A plastic hood covers the machinery of a small site vehicle. It hangs on four points, two on each side, and your piece is that point: 240 a year.

The frame's side wall is a 10 mm steel plate whose top edge is 265 above the ground, between 262 and 272 from the centre line. The hood's wall is 5 thick and leans inwards by 6°. Its inner face crosses the level of that top edge at 266 from the centre line, and its lower edge hangs 2 above that level. The hood has a 6.6 hole 22 up its slope from the level of the side wall's top edge, and is held by an M6 x 16 screw turned by hand from outside, over a 1.6 washer.

Allow 250 N downwards and 200 N inwards at the screw, for someone leaning on the hood. It is opened often, in the rain, and no loose nut may be needed behind it.

With no nut allowed, the thread has to be in the tab itself. I use 6 mm mild steel, laser-cut, welded on the side wall's top edge at the hood's 6° lean so the plastic lies flat against it. M6 is tapped after welding. Six millimetres gives one diameter of thread, and the screw still passes right through.

The tab is 40 wide and reaches 36 up the slope, with the hole 22 up. That leaves 14 above the hole's centre and a broad face for the hood to bear on.

An inward push of 200 N at the screw makes 4.4 N m at the root. On 40 x 6 that is about 18 MPa, so the tab needs no fold or rib. The weld has less to stand on: the tab's inner face comes at 260, so only 4 of its 6 rest on the wall. Weld the foot along both sides, and dress the outer bead to 1.5 high at most, or it holds the hood's lower edge off the tab. With 1 of throat left, 40 long and 4 from the wall's inner edge, that bead carries 1.1 kN at about 28 MPa, which is still light. The top corners are rounded to 5, because the hood is lifted on and off over them.

The part in FreeCAD (millimetres):

```python
"""Hood tab."""

import math

import FreeCAD as App
import Part
from FreeCAD import Vector

THIN = 6
END_FLOAT = 0.5  # the foot starts this far up the slope, so that its leaning edge clears the side wall's top
HOOD_SCREW_UP = 22
TAB_W = 40
UP = Vector(0, 0, 1)


def make_hood_tab():
    """The hood's inner face lies on z = 0 and the tab inwards of it; y runs up the slope from the level of the side wall's top edge."""
    top = HOOD_SCREW_UP + 14
    x = TAB_W / 2
    r = 5
    k = r * (1 - math.sqrt(0.5))  # from a corner to the middle of its rounding, along x and y

    foot_left = Vector(-x, END_FLOAT, 0)
    foot_right = Vector(x, END_FLOAT, 0)
    right = Vector(x, top - r, 0)
    top_right = Vector(x - r, top, 0)
    top_left = Vector(-x + r, top, 0)
    left = Vector(-x, top - r, 0)

    outline = Part.Wire([
        Part.LineSegment(foot_left, foot_right).toShape(),
        Part.LineSegment(foot_right, right).toShape(),
        Part.Arc(right, Vector(x - k, top - k, 0), top_right).toShape(),
        Part.LineSegment(top_right, top_left).toShape(),
        Part.Arc(top_left, Vector(-x + k, top - k, 0), left).toShape(),
        Part.LineSegment(left, foot_left).toShape(),
    ])
    tab = Part.Face(outline).extrude(UP * THIN)
    hole = Part.makeCylinder(6 / 2, THIN + 2, Vector(0, HOOD_SCREW_UP, -1))
    return tab.cut(hole)


result = make_hood_tab()
Part.show(result)
```
